- Lid of a quadcopter's equipment bay, and the deck on which two battery packs of varying shape are strapped. Datum: craft centre, x forward, lower face.
- Rests on twelve 5 mm standoffs with M3 threads at (170.5, ±24), (-167, ±18.7), (±66, ±23.8) and (±62, ±56.5).
- Straps are 20 mm wide and pulled to 100 N.
- Two battery plugs, 15.5 x 8.1 mm, stand through it at (-148.6, ±14.9), long side across and bevelled minus end outward. Each has M2.5 threads 20.6 mm apart, for small-head countersunk screws, 4 mm across the head.
- Camera pivot at x = 163.5, 12.5 mm below. Its 14 mm lens reaches 13 mm forward and tilts up 40 degrees. Support tabs 13 x 2 mm come up at (158, ±11).
- Solder pads below, at y = ±28 and x up to ±19, should be visible with the lid on.
- Every gram counts; 1,200 a year.

Packs of unknown shape call for several strap positions. Three slots lie along each edge, three down the middle, and a long one on each side fore and aft. The weakest bar is the rail beside a front slot, 4 x 3 mm over 57.5 mm. At 100 N it sees 100 x 57.5 / 8 = 719 N mm on 6 mm³, or 120 MPa. 6061-T6 yields at 275, so 3 mm sheet will do.

It is routed, with 2 mm deep pockets from below that leave a 1 mm skin. The skin carries the packs, and the rails and the lands of the standoff, plug and nose screws stay solid. The four M2 holes round (-112, 0) pass through the skin alone; no screw of this product uses them.

The nose edge is notched back to x = 167.3 on the centreline, because the tilted lens rises above the lower face there. Plug openings have 0.2 mm of play all round, and their screws are countersunk to lie flush near the packs. A window on each side lies over the solder pads.

The model, in CadQuery:

```python
"""Top plate."""

import math
import cadquery as cq

PLATE_T = 3
M2_CLEAR = 2.2
M2_5_CLEAR = 2.7
M3_CLEAR = 3.2
LEAD_IN = 0.3  # at the mouth of each M3 hole
CORNER_R = 1.2  # inside corners that the router leaves
DECK_X, DECK_Y, WAIST_X = 68, 62.5, 79
RAIL_Y, NOSE_Y, TAIL_Y = 39, 26.7, 29
NOSE_RAIL_X, TAIL_RAIL_X = 132.5, -127.5
NOSE_POST, TAIL_POST, INNER_POST, OUTER_POST = (170.5, 24), (-167, 18.7), (66, 23.8), (62, 56.5)
NOSE_EAR_R = 4
NOSE_NOTCH_X = 167.3
TAIL_NOTCH_X = -163
TOP_TAIL_X = -172
TAIL_CORNER_X = -164
SLOT_PITCH, EDGE_SLOT_Y, EDGE_SLOT, MID_SLOT = 40.5, 57, (29, 4.8), (30, 5.6)
STRAP_Y, STRAP_W, STRAP_X, STRAP_ENDS = 30, 5, 69, (136.5, -131)
SIDE_WINDOW = [(19.3, 25.5), (25, 33.7), (22, 36.8), (12.5, 36.8), (11, 35.4)]
VENT = [(66.2, 2.4), (77, 7.2), (75.5, 18.3), (66.2, 9.2)]
GPS_X, GPS_HOLE_Y, GPS_SLOT = 125.7, 8.2, (10, 4)
LEAD_SLOT_X, LEAD_SLOT = 137.8, (11, 3.2)
NOSE_HOLE, NOSE_HOLE_D = (129.7, 18.7), 4.6
TOP_POCKETS = [(-161, -155.5, -26, 26), (-142, -79.5, 1, 27), (-62, -29, 4.8, 27.5), (-66, -29, 29.5, 52.5), (-27, 27, 4.8, 23.5), (-27, 27, 38.8, 52.5),
               (29, 62, 4.8, 27.5), (29, 66, 29.5, 52.5), (79.5, 122, 1, 27), (134, 165.5, 14.5, 24.7), (141.5, 165.5, -7.5, 7.5)]
POCKET_FLOOR, POCKET_R = 1, 2.2  # skin left over the pockets, and their corner radius
CAMERA_GAP, CHEEK_T = 20, 2
TAB_X, TAB_L, TAB_PLAY, RELIEF_R = 158, 13, (0.15, 0.2), 0.8
VTX_X = -112
VTX_HOLES = 20
XT60_X = -148.6
XT60_Y = 14.9
XT60_L = 15.5
XT60_W = 8.1
XT60_SCREWS = 20.6
XT60_PLAY = 0.2
CSK_D = 4


def both_sides(x, y):
    return [(x, -y), (x, y)]


def four(x, y):
    return both_sides(x, y) + both_sides(-x, y)


def rounded(corners, radius=0):
    """A body as thick as the plate, its outline through corners (x, y) or (x, y, radius)."""
    body = cq.Workplane("XY").polyline([c[:2] for c in corners]).close().extrude(PLATE_T)
    for c in corners:
        r = (*c, radius)[2]
        if r:
            body = body.edges(cq.selectors.NearestToPointSelector((c[0], c[1], PLATE_T / 2))).fillet(r)
    return body


def flipped(corners, sx=1, sy=1):
    return [(sx * c[0], sy * c[1], *c[2:]) for c in corners]


def symmetric(half):
    """The whole of an outline whose left half is given."""
    return half + flipped(half, sy=-1)[::-1]


POSTS_ON_MAIN = both_sides(*NOSE_POST) + both_sides(*TAIL_POST) + four(*INNER_POST)
POSTS = POSTS_ON_MAIN + four(*OUTER_POST)
VTX_BOLTS = [(VTX_X + x, y) for x, y in four(VTX_HOLES / 2, VTX_HOLES / 2)]
XT60_BOLTS = [(XT60_X, side * XT60_Y + end * XT60_SCREWS / 2) for side in (-1, 1) for end in (-1, 1)]
CHEEK_Y = (CAMERA_GAP + CHEEK_T) / 2
NOSE_SIDE = [(NOSE_POST[0], NOSE_Y), (NOSE_RAIL_X + RAIL_Y - NOSE_Y, NOSE_Y, 2.5), (NOSE_RAIL_X, RAIL_Y, 2.5)]
TAIL_SIDE = [(TAIL_RAIL_X, RAIL_Y, 2.5), (TAIL_RAIL_X - RAIL_Y + TAIL_Y, TAIL_Y, 2.5), (TAIL_CORNER_X, TAIL_Y, 4)]


def strap_slot(end, side):
    way = math.copysign(1, end)
    far = STRAP_Y + STRAP_W
    return rounded(flipped([(way * STRAP_X, STRAP_Y), (end, STRAP_Y), (end - way * STRAP_W, far), (way * (STRAP_X + STRAP_W), far)], sy=side), CORNER_R)


def tab_slot():
    """Square ends stop a camera support's tab; the cutter runs out sideways at the corners."""
    length, width = TAB_L + TAB_PLAY[0], CHEEK_T + TAB_PLAY[1]
    reliefs = (
        cq.Workplane("XY")
        .rarray(length - 2 * RELIEF_R, 1, 2, 1)
        .slot2D(width + 2 * RELIEF_R, 2 * RELIEF_R, 90)
        .extrude(PLATE_T)
    )
    return cq.Workplane("XY").rect(length, width).extrude(PLATE_T).union(reliefs)


def xt60_outline(grow=0):
    """XT60 shell: square at plus, bevelled at minus, which points to +y."""
    x, y, bevel = XT60_W / 2 + grow, XT60_L / 2 + grow, 2.7 + 0.6 * grow
    blend = 2.8 + grow
    return rounded([(x, -y), (x, y - bevel, blend), (x - bevel, y, blend), (bevel - x, y, blend), (-x, y - bevel, blend), (-x, -y)], 1.1 + grow)


middle = [(WAIST_X, RAIL_Y, 30), (DECK_X, DECK_Y, 6)]
tail = [(TOP_TAIL_X, 22.5, 4), (TOP_TAIL_X, 15.5, 4), (TAIL_NOTCH_X, 11.5, 6)]
plate = rounded(symmetric(NOSE_SIDE + middle + flipped(middle, sx=-1)[::-1] + TAIL_SIDE + tail))
ears = cq.Workplane("XY").pushPoints(both_sides(*NOSE_POST)).circle(NOSE_EAR_R).extrude(PLATE_T)
notch_r = 45
notch = cq.Workplane("XY").moveTo(NOSE_NOTCH_X + notch_r, 0).circle(notch_r).extrude(PLATE_T)
plate = plate.union(ears).cut(notch)
plate = (
    plate.edges("|Z")
    .filter(lambda e: NOSE_POST[0] - 4 < e.Center().x < NOSE_POST[0] - 1 and abs(e.Center().y) > 26)
    .fillet(2.5)
)
plate = (
    plate.edges("|Z")
    .filter(lambda e: abs(e.Center().x - NOSE_POST[0]) < 0.1 and abs(e.Center().y) < 21)
    .fillet(2.5)
)

# Battery strap slots
plate = plate.rarray(SLOT_PITCH, 2 * EDGE_SLOT_Y, 3, 2).slot2D(*EDGE_SLOT).cutBlind(PLATE_T)
plate = plate.rarray(SLOT_PITCH, 1, 3, 1).slot2D(*MID_SLOT).cutBlind(PLATE_T)
for side in (-1, 1):
    for end in STRAP_ENDS:
        plate = plate.cut(strap_slot(end, side))
    # Windows over the solder pads, vents, and the battery plugs
    plate = plate.cut(rounded(flipped(SIDE_WINDOW + flipped(SIDE_WINDOW, sx=-1)[::-1], sy=side), CORNER_R))
    for way in (-1, 1):
        plate = plate.cut(rounded(flipped(VENT, way, side), CORNER_R))
    plug = xt60_outline(XT60_PLAY).rotate((0, 0, 0), (0, 0, 1), 90 - 90 * side)
    plate = plate.cut(plug.translate((XT60_X, side * XT60_Y, 0)))
    plate = plate.cut(tab_slot().translate((TAB_X, side * CHEEK_Y, 0)))

# Fixings and lead slots for accessories on the nose
plate = plate.pushPoints([(GPS_X, 0)]).slot2D(*GPS_SLOT, 90).cutBlind(PLATE_T)
plate = plate.pushPoints([(LEAD_SLOT_X, 0)]).slot2D(*LEAD_SLOT, 90).cutBlind(PLATE_T)

for x0, x1, y0, y1 in TOP_POCKETS:
    pocket = (
        cq.Workplane("XY")
        .box(x1 - x0, y1 - y0, PLATE_T - POCKET_FLOOR, centered=False)
        .edges("|Z")
        .fillet(POCKET_R)
    )
    for y in {y0, -y1}:
        plate = plate.cut(pocket.translate((x0, y, 0)))

plate = (
    plate.faces(">Z")
    .workplane(origin=(0, 0, PLATE_T))
    .pushPoints(POSTS)
    .cskHole(M3_CLEAR, M3_CLEAR + 2 * LEAD_IN, 90)
    .pushPoints(VTX_BOLTS + both_sides(GPS_X, GPS_HOLE_Y))
    .hole(M2_CLEAR)
    .pushPoints(both_sides(*NOSE_HOLE))
    .hole(NOSE_HOLE_D)
    .pushPoints(XT60_BOLTS)
    .cskHole(M2_5_CLEAR, CSK_D, 90)
)

result = plate
```
